This is the platform that ties a small robot arm to its plastic base. From the platform's centre, with x forward, it rests on six plastic blocks of 30 x 30 mm centred at x = −60, −24 and 36, y = ±18. M3 standoffs below the blocks have their axes at x = −48, −12 and 36, y = ±12, and the blocks have holes there. The arm's foot stands on top and has four M3 holes at (4, ±10) and (11, ±17), with nuts underneath. A riser for other equipment has its front face at x = −57. The arm can put a tipping moment of 1.9 N m on the foot if a motor stalls. Pupils also want M3 holes at a pitch of 12 mm for their own additions. Indoor use; 1,000 a year.

Plastic blocks alone would carry the arm's tipping moment through push-fit pegs, so the platform is metal and is screwed through the blocks into the standoffs. I take 2 mm aluminium 5052-H32, laser-cut and tumbled. A flat plate needs no tooling.

The size is 108 x 60 mm. The rear edge at x = −54 stays 3 mm clear of the riser, and the plate covers all six standoffs. The arm's four holes fall between the middle and front blocks, where the nuts hang free.

Across the line of those holes, five holes of 3.2 mm leave 44 mm of width. The section modulus is 44 × 2² / 6 = 29 mm³, so 1,900 N mm gives 65 MPa, about a third of the alloy's yield strength.

The remaining area has 3.2 mm holes at a pitch of 12 mm, which include the six for the standoffs. Four grid holes that would crowd the arm's screws are left out.

CAD program (CadQuery, mm):

```python
"""Deck."""

import math
import cadquery as cq

PITCH = 6
DECK_X = -81
DECK_L = 108
DECK_W = 60
DECK_PITCH = 12
SHEET = 2
M3_CLEAR = 3.2
HORN_PCD = 14
SERVO_OFFSET = 10
J1_X = -70
BASE_BOLTS = [(s * SERVO_OFFSET, HORN_PCD / 2) for s in (-1, 1)] + [(s * (SERVO_OFFSET + HORN_PCD / 2), 0) for s in (-1, 1)]


def row(count, pitch=PITCH):
    return [(k - (count - 1) / 2) * pitch for k in range(count)]


bolts = [(J1_X - DECK_X - v, u) for u, v in BASE_BOLTS]
grid = [(x, y) for x in row(9, DECK_PITCH) for y in row(5, DECK_PITCH) if all(math.dist((x, y), b) > 2 * M3_CLEAR for b in bolts)]
deck = (
    cq.Workplane("XY")
    .rect(DECK_L, DECK_W)
    .extrude(SHEET)
    .edges("|Z")
    .fillet(2)
    .faces(">Z")
    .workplane(origin=(0, 0, SHEET))
    .pushPoints(grid + bolts)
    .hole(M3_CLEAR)
)

result = deck
```
